- Last wheel of a reduction gear: takes 7 N m to the output shaft at 19 r/min, in both directions.
- Datum z = 0: the face against a retaining ring. At z = 14 the wheel meets a ball bearing, and may touch only its inner ring, 17.1 mm outside.
- Shaft: 10.98 mm, with a 4 × 12 mm key at mid length whose top is 7 mm from the axis. The wheel must slide on by hand.
- Mating pinion: 13 teeth, module 0.8, 20 degrees, shift +0.3, from z = −2 to 10.5, 26 mm away. Ratio 4.
- The case wall starts at z = 11.5, with a hole that narrows to 22.3 mm.
- The gear room leaves a radius of 22.5 mm.
- Greased for life. Quantity 6,000 a year.

A ratio of 4 gives 52 teeth. A shift of −0.3 balances the pinion's and keeps the 26 mm centres. The tip diameter is 42.7 mm, which leaves about 1.1 mm to the wall.

The tooth load is 7 N m / 20.8 mm = 337 N on a 10 mm face, about 950 MPa at the pitch point. So the wheel is 16MnCr5, turned, broached, hobbed and case hardened, with the bore ground afterwards.

The teeth must stay below the case wall, but the bearing is beyond it. A 20 mm hub passes through the hole and makes the wheel 14 mm long. Its last 0.5 mm is a 17 mm nose that touches the inner ring alone.

The 11 mm bore has 0.02 mm of play for hand assembly, and the key carries the torque. The force there is 7,000 / 5.5 = 1,270 N. Over 8 mm of straight flank, 1.5 mm high, that is about 106 MPa.

CAD program (CadQuery, mm):

```python
"""Final wheel."""

import math
import cadquery as cq

PRESSURE_ANGLE = 20
FINAL_WHEEL = dict(module=0.8, teeth=52, shift=-0.3, face=10, backlash=0.06)


def pitch_r(gear):
    return gear["module"] * gear["teeth"] / 2 / math.cos(math.radians(gear.get("helix", 0)))


def tip_d(gear):
    return 2 * (pitch_r(gear) + gear["module"] * (1 + gear["shift"]))


def polar(centre, radius, angle):
    return centre[0] + radius * math.cos(math.radians(angle)), centre[1] + radius * math.sin(math.radians(angle))


FINAL_HUB_D, FINAL_LENGTH, FINAL_HUB_R = 20, 14, 0.8
FINAL_NOSE_D, FINAL_NOSE = 17, 0.5  # bears on the inner ring alone
SHAFT_CHAMFER = 0.3
FINAL_BORE = 11
KEY_W = 4
KEY_HUB_DEPTH = 1.8
KEY_PLAY = 0.02


def rise(depth, angle):
    return depth * math.tan(math.radians(angle))


def through_hole(d, z0, z1, leads):
    """A bore from z0 up to z1 with a lead-in at either end."""
    r = d / 2
    return (
        cq.Workplane("XZ")
        .polyline([
            (0, z0),
            (r + leads[0], z0),
            (r, z0 + leads[0]),
            (r, z1 - leads[1]),
            (r + leads[1], z1),
            (0, z1),
        ])
        .close()
        .revolve(360, (0, 0, 0), (0, 1, 0))
    )


def gear_section(gear):
    """Transverse section of an involute gear, with a tooth on +x."""
    m, z, shift = gear["module"], gear["teeth"], gear["shift"]
    cos_helix = math.cos(math.radians(gear.get("helix", 0)))
    alpha = math.atan(rise(1, PRESSURE_ANGLE) / cos_helix)
    pitch, tip = pitch_r(gear), tip_d(gear) / 2
    base, root = pitch * math.cos(alpha), tip - 2.25 * m
    thickness = m / cos_helix * (math.pi / 2 + rise(2 * shift, PRESSURE_ANGLE)) - gear["backlash"]
    involute = lambda a: math.tan(a) - a
    half = lambda r: math.degrees(thickness / 2 / pitch + involute(alpha) - involute(math.acos(min(base / r, 1))))
    radii = [root + m / 4 + (tip - root - m / 4) * k / 4 for k in range(5)]
    point = lambda r, angle: polar((0, 0), r, angle)
    section = cq.Workplane("XY").moveTo(*point(radii[0], -half(radii[0])))
    for k in range(z):
        a, b = 360 * k / z, 360 * (k + 1) / z
        section = (
            section
            .spline([point(r, a - half(r)) for r in radii[1:]], includeCurrent=True)
            .threePointArc(point(tip, a), point(tip, a + half(tip)))
            .spline([point(r, a + half(r)) for r in radii[-2::-1]], includeCurrent=True)
            .threePointArc(point(root, (a + b) / 2), point(radii[0], b - half(radii[0])))
        )
    return section.close()


hub = cq.Workplane("XY").circle(FINAL_HUB_D / 2).extrude(FINAL_LENGTH - FINAL_NOSE)
nose = cq.Workplane("XY").circle(FINAL_NOSE_D / 2).extrude(FINAL_LENGTH)
keyway = cq.Workplane("XY").box(
    FINAL_BORE / 2 + KEY_HUB_DEPTH, KEY_W + KEY_PLAY, FINAL_LENGTH, centered=(False, True, False)
)

wheel = (
    gear_section(FINAL_WHEEL)
    .extrude(FINAL_WHEEL["face"])
    .union(hub)
    .union(nose)
    .edges(cq.selectors.NearestToPointSelector((0, 0, FINAL_WHEEL["face"])))
    .fillet(FINAL_HUB_R)
    .cut(through_hole(FINAL_BORE, 0, FINAL_LENGTH, leads=(SHAFT_CHAMFER, SHAFT_CHAMFER)))
    .cut(keyway)
)

result = wheel
```
